Housing for the floating brush of a robot vacuum: it covers the roller and leads air and dust to the rear. In mm: x behind the wheel axle, y to the right, z above the floor.

- Roller: 39 across, y −78 to 78, axis at x 12, z 18.5.
- Left: a gear case plate at y −80 closes the end; screw holes at (x, z) 26.1, 38.7; 8.6, 42.9; −14.7, 14.3.
- Right: the roller's bearing cap, 13.9 square, y 81 to 89, enters from below and must not turn.
- Pivot at x −42, z 28; right bearing 6.3 across, y 100.4 to 102.6.
- The unit swings up 4.3°, under a plate at z 57.
- Bellows sleeve, 72 x 16 with round ends, at z 40, starts at x 35.6.
- Guard hooks at y −50 and 55, 23.2 either side of the roller's axis, close at z 22.7.
- Lifted, the unit hangs on a cover at z 11.5, reaching forward to x 39.5.
- 60,000 a year.

The roller sets the shape: a tunnel of radius 20.5, 1 mm clear of the bristles, with 2 mm walls. It is open below for the roller and on the left for the gear case, which screws into three bosses.

Over the middle 80 mm a hood rises to z 51. Its rear edge lifts by almost 6 when the unit swings fully up, so it just passes under the plate at 57. The spout behind it has an opening of 68 x 12 and fits the sleeve.

At the right a cross rib has a notch 14.2 wide and open downward. It takes the square cap and keeps it from turning. An arm beyond it carries a 6 mm pivot stub.

Four catches on the outer walls hold the guard's hooks. Two feet reach back to x 42.5, over the cover's edge, and carry the unit when the robot is lifted.

ABS is stiff enough and moulds this in one piece: the core forms the tunnel, and slides form spout, screw holes and pivot.

The model, in FreeCAD:

```python
"""Roller housing."""

import math
import FreeCAD as App
import Part
from FreeCAD import Vector

SIDES = (-1, 1)  # left, right


def sin(degrees):
    return math.sin(math.radians(degrees))


def cos(degrees):
    return math.cos(math.radians(degrees))


def polar(r, degrees, centre=(0, 0)):
    return centre[0] + r * cos(degrees), centre[1] + r * sin(degrees)


def about(middle, size):
    return middle - size / 2, middle + size / 2


def grown(span, by):
    return span[0] - by, span[1] + by


WALL = 2
DRAFT = 1
DEEP_DRAFT = 0.6
COVE = 1
SMALL_BOSS = 4.8
SMALL_PILOT = 1.7
R = 170
BELLY_Z = 9
COVER_T = 2.5
ROLLER_X = 12
ROLLER_D = 39
ROLLER_BITE = 1  # the bristles sweep this far below the squeegee, on which the unit rides; the rubber fins just wipe the floor
ROLLER_Z = ROLLER_D / 2 - ROLLER_BITE
TUNNEL_R, TUNNEL_Y, TUNNEL_Z = 20.5, (-80, 98.5), 11
HOOD_Y, HOOD_Z, SPOUT_X, SPOUT_Z, SPOUT_SIZE = 40, 51, 38.6, 40, (68, 12)
FLOAT_AT = (-42, 28)
FLOAT_DROP = 1.6
FLOAT_STUB = 6
FLOAT_ARM_Y = 95.2
FLOAT_Y = 103
REST_X = 42.5
REST_Z = BELLY_Z + COVER_T + (REST_X - FLOAT_AT[0]) * sin(FLOAT_DROP)  # the unit's feet meet the bottom cover only when it has sunk into a dip
HOUSING_SCREWS = [polar(r, a, (ROLLER_X, ROLLER_Z)) for r, a in ((24.6, 55), (24.6, 98), (27, 189))]  # x, z
HOOK_Y = (-50, 55)
HOOK_W = 12
HOOK_Z = 22
REST_Y = (-62, 72)
CAP_Y = (81, 89)
CAP_SIZE = 14
SADDLE_Y = (85.5, 88)


def rectangle(x, y, z, r=0):
    """The outline of a rectangle at the height z, with corners of the radius r."""
    (x0, x1), (y0, y1) = x, y
    if not r:
        return Part.makePolygon([Vector(x0, y0, z), Vector(x1, y0, z), Vector(x1, y1, z), Vector(x0, y1, z), Vector(x0, y0, z)])
    centres = [(x0 + r, y0 + r, 180), (x1 - r, y0 + r, 270), (x1 - r, y1 - r, 0), (x0 + r, y1 - r, 90)]
    arcs = [Part.makeCircle(r, Vector(a, b, z), Vector(0, 0, 1), start, start + 90) for a, b, start in centres]
    edges = []
    for before, arc in zip(arcs[-1:] + arcs[:-1], arcs):
        edges += [Part.makeLine(before.valueAt(before.LastParameter), arc.valueAt(arc.FirstParameter)), arc]
    return Part.Wire(edges)


def block(x, y, z, draft=DRAFT, r=0):
    """A drafted block with the spans x and y at z[0], running to z[1]."""
    x, y = sorted(x), sorted(y)
    lean = abs(z[1] - z[0]) * math.tan(math.radians(draft))
    start = rectangle(x, y, z[0], r)
    end = rectangle(grown(x, -lean), grown(y, -lean), z[1], r - lean if r else 0)
    return Part.makeLoft([start, end], True, True)


def rod(at, d, y):
    """A round boss or hole along y, at x and z."""
    return Part.makeCylinder(d / 2, y[1] - y[0], Vector(at[0], y[0], at[1]), Vector(0, 1, 0))


def slot(size, x):
    """The outline of the spout at x."""
    b = size[1] / 2
    a = size[0] / 2 - b
    low, high = SPOUT_Z - b, SPOUT_Z + b
    return Part.Wire([
        Part.LineSegment(Vector(x, -a, low), Vector(x, a, low)).toShape(),
        Part.Arc(Vector(x, a, low), Vector(x, a + b, SPOUT_Z), Vector(x, a, high)).toShape(),
        Part.LineSegment(Vector(x, a, high), Vector(x, -a, high)).toShape(),
        Part.Arc(Vector(x, -a, high), Vector(x, -a - b, SPOUT_Z), Vector(x, -a, low)).toShape(),
    ])


def oblong(size, x, draft=DRAFT):
    """A drafted slot with round ends, from x[0] to x[1]."""
    lean = abs(x[1] - x[0]) * math.tan(math.radians(draft))
    return Part.makeLoft([slot(size, x[0]), slot([s - 2 * lean for s in size], x[1])], True, True)


def inside_corners(solid):
    """The edges at which two faces meet in a sharp inside corner."""
    normals, corners = {}, []
    for face in solid.Faces:
        for edge in face.Edges:
            middle = edge.valueAt(edge.getParameterByLength(edge.Length / 2))
            u, v = face.Surface.parameter(middle)
            normal = face.normalAt(u, v)
            normal.normalize()
            other = normals.setdefault(edge.hashCode(), normal)
            # beside an inside corner, square to its bisector, there is material
            if normal.cross(other).Length > 0.5 and solid.isInside(middle + (normal - other) * 0.01, 1e-6, False):
                corners.append(edge)
    return corners


def tunnel(more, y):
    """The roller's tunnel with the hood that leads to the throat; more is added all round."""
    r, foot = TUNNEL_R + more, TUNNEL_Z
    points = [
        Vector(ROLLER_X - r, -R, ROLLER_Z),
        Vector(ROLLER_X - r - 0.15, -R, foot),
        Vector(ROLLER_X + r + 0.15, -R, foot),
        Vector(ROLLER_X + r, -R, ROLLER_Z),
    ]
    arch = Part.Arc(points[-1], Vector(ROLLER_X, -R, ROLLER_Z + r), points[0]).toShape()
    section = Part.Face(Part.Wire(Part.makePolygon(points).Edges + [arch]))
    solid = section.extrude(Vector(0, 2 * R, 0)).common(block((-R, R), y, (foot, 60), DEEP_DRAFT))
    corner = COVE + 0.9 * more
    top = HOOD_Z - WALL + more
    hood = block((ROLLER_X + 2 - more, ROLLER_X + r + 0.4), grown((-HOOD_Y, HOOD_Y), more - WALL), (foot, top), DEEP_DRAFT, corner + 0.5)
    hood = hood.makeFillet(corner, [e for e in hood.Edges if e.CenterOfMass.z > top - 0.01])
    return solid.fuse(hood).removeSplitter().Solids[0]


(left, right), r, foot = TUNNEL_Y, TUNNEL_R + WALL, TUNNEL_Z
rear = ROLLER_X + r

outside = tunnel(WALL, (left - 5, right))
outside = outside.makeFillet(COVE, inside_corners(outside))
for x, z in HOUSING_SCREWS:
    outside = outside.fuse(rod((x, z), SMALL_BOSS - 0.1, (left - 5, left + 7)))
    outside = outside.fuse(block(about(x, SMALL_BOSS), (left - 5, left + 7.1), (z, foot), -DRAFT)).removeSplitter()
outside = outside.fuse(block((HOUSING_SCREWS[2][0], ROLLER_X), (left - 5, left + 6), (foot, foot + 2.4))).removeSplitter()
outside = outside.cut(Part.makeBox(2 * R, R + left, 70, Vector(-R, -R, 0)))

housing = outside.cut(tunnel(0, (left - 9, right - WALL)))
for screw in HOUSING_SCREWS:
    housing = housing.cut(rod(screw, SMALL_PILOT, (left, left + 5.6)))
housing = housing.fuse(oblong([size + 2 * WALL for size in SPOUT_SIZE], (SPOUT_X, rear - 0.5), -DRAFT)).removeSplitter()
housing = housing.cut(oblong(SPOUT_SIZE, (SPOUT_X, rear - 4)))

# saddle of the end cap
saddle = tunnel(1, (left, right - 1)).common(block((-R, R), SADDLE_Y, (45, foot), DEEP_DRAFT))
saddle = saddle.cut(block(about(ROLLER_X, CAP_SIZE + 0.2), (0, R), (ROLLER_Z + CAP_SIZE / 2 + 0.1, foot), -DRAFT))
housing = housing.fuse(saddle).removeSplitter().Solids[0]
housing = housing.makeFillet(COVE, [e for e in inside_corners(housing) if e.CenterOfMass.y > CAP_Y[0] and e.Length > TUNNEL_R])

# arm of the right pivot
x, z = FLOAT_AT
points = [(x - 4, z - 4), (ROLLER_X - r - 4, z - 4), (ROLLER_X - r + 1, z - 10), (ROLLER_X - r + 8, z + 7), (x - 4, z + 4)]
profile = Part.makePolygon([Vector(a, right - 5, b) for a, b in points + points[:1]])
arm = Part.Face(profile).extrude(Vector(0, 4.6, 0))
arm = arm.common(block((-R, R), (FLOAT_ARM_Y, R), (foot, HOOD_Z)))
arm = arm.cut(tunnel(1, (left, right - 1)))
housing = housing.fuse(arm).removeSplitter()
housing = housing.fuse(rod(FLOAT_AT, FLOAT_STUB, (right - 0.4, FLOAT_Y))).removeSplitter()
housing = housing.cut(rod(FLOAT_AT, 2.6, (right - 1, FLOAT_Y)))

for y in REST_Y:  # the unit hangs on the bottom cover when the robot is lifted
    housing = housing.fuse(Part.makeBox(REST_X - rear + 1, 8, 2.4, Vector(rear - 1, y - 4, REST_Z)))
for y in HOOK_Y:  # catches of the guard
    for side in SIDES:
        housing = housing.fuse(block((ROLLER_X + side * (r - 1), ROLLER_X + side * (r + 1.3)), about(y, HOOK_W), (foot, HOOK_Z), DEEP_DRAFT))

result = housing.removeSplitter()
Part.show(result)
```
